- Holds the stator and front rotor bearing of a frameless motor inside a robot joint with a 70 mm bore.
- Datum: the front face, which presses on the reducer's fixed gear ring. A 51 mm gear cup turns inside that ring, its end level with this face.
- Ball bearing 17 x 26 x 5: from 2.5 to 7.5 mm behind the datum.
- Stator, 50 mm across: from 10 to 28 mm. The air gap to the rotor is only 0.3 mm.
- A rear plate closes the stack at 29.5 mm, centres itself in the stator's bore and carries the second bearing.
- Six M3 screws on a 62 mm circle run through the stack. Two dowels, 3 x 16 mm, share one hole at 31 mm radius, 30° from the nearest screw: one enters the sleeve 3.5 mm from the front, the other 10 mm from the rear.
- The stator's heat must reach the housing. 60 needed yearly.

With an air gap of 0.3 mm, the stator and both bearings must share one axis. The 26 mm bearing seat and the 50 mm stator bore therefore open to the rear and are turned in one setting. The stator bore runs on to the end face, so the rear plate centres in the same surface.

The outside is 69.96 mm, a close fit in the housing. The wall round the stator is thus 10 mm of aluminium 6061, which leads heat outward and has room for six 3.4 mm screw holes and the 3.03 mm dowel hole.

A 46 mm step stops the stator at its depth, and a 23 mm lip stops the bearing. The front face has a recess 53 mm across and 1 mm deep; without it the turning gear cup would rub. Chamfers lead the sleeve into the housing and the stator and bearing into their seats.

The model, in build123d:

```python
"""Motor sleeve. The front face, the brief's datum, lies at z = 32.5, and z runs to the rear."""

import math
from functools import cache
from build123d import *

CLEAR = {2.5: 2.9, 3: 3.4, 4: 4.5, 5: 5.5, 6: 6.6, 8: 9}
SLIP = 0.03
LEAD_IN = 0.4
HOUSING_BORE = 70
STACK_PIN = (3, 16)
FLEX_D = 51
SPLINE_Z1 = 32.5
SPLINE_PCD = 62
SPLINE_N = 6
BALL_D = 26
BALL_W = 5
BALL_Z = (35, 61)
STATOR_D = 50
STATOR_Z0 = 42.5
PLATE_Z0 = 62
HIGH = (Align.CENTER, Align.CENTER, Align.MAX)


def polar(radius, angle):
    return radius * math.cos(math.radians(angle)), radius * math.sin(math.radians(angle))


def bolt_circle(pcd, count, start=0.0):
    return [polar(pcd / 2, start + 360 * k / count) for k in range(count)]


def half_section(*corners):
    """A face to revolve about z. Corners are (diameter, z) or (diameter, z, chamfer)."""
    points, plain = [], [Vector(c[0] / 2, c[1]) for c in corners]
    for k, corner in enumerate(corners):
        neighbours = (plain[k - 1], plain[(k + 1) % len(plain)])
        points += [plain[k] + (other - plain[k]).normalized() * corner[2] for other in neighbours] if len(corner) > 2 else [plain[k]]
    with BuildSketch(Plane.XZ) as sketch:
        with BuildLine():
            Polyline(*points, close=True)
        make_face()
    return sketch.sketch


def on_top(points, z):
    return [Pos(x, y, z) for x, y in points]


def drill(places, d, depth):
    with Locations(*places):
        Cylinder(d / 2, depth, align=HIGH, mode=Mode.SUBTRACT)


SPLINE_HOLES = bolt_circle(SPLINE_PCD, SPLINE_N, 30)
STACK_PIN_AT = (SPLINE_PCD / 2, 0)


@cache
def make_motor_sleeve():
    with BuildPart() as sleeve:
        revolve(half_section((BALL_D - 3, SPLINE_Z1 + 1), (FLEX_D + 2, SPLINE_Z1 + 1), (FLEX_D + 2, SPLINE_Z1), (HOUSING_BORE - 0.04, SPLINE_Z1, 0.6), (HOUSING_BORE - 0.04, PLATE_Z0, LEAD_IN),
                             (STATOR_D, PLATE_Z0, LEAD_IN), (STATOR_D, STATOR_Z0), (STATOR_D - 4, STATOR_Z0), (STATOR_D - 4, BALL_Z[0] + BALL_W),
                             (BALL_D, BALL_Z[0] + BALL_W, LEAD_IN), (BALL_D, BALL_Z[0]), (BALL_D - 3, BALL_Z[0])), Axis.Z)
        drill(on_top(SPLINE_HOLES, PLATE_Z0), CLEAR[3], PLATE_Z0)
        drill(on_top([STACK_PIN_AT], PLATE_Z0), STACK_PIN[0] + SLIP, PLATE_Z0)
    return sleeve.part


result = make_motor_sleeve()
```
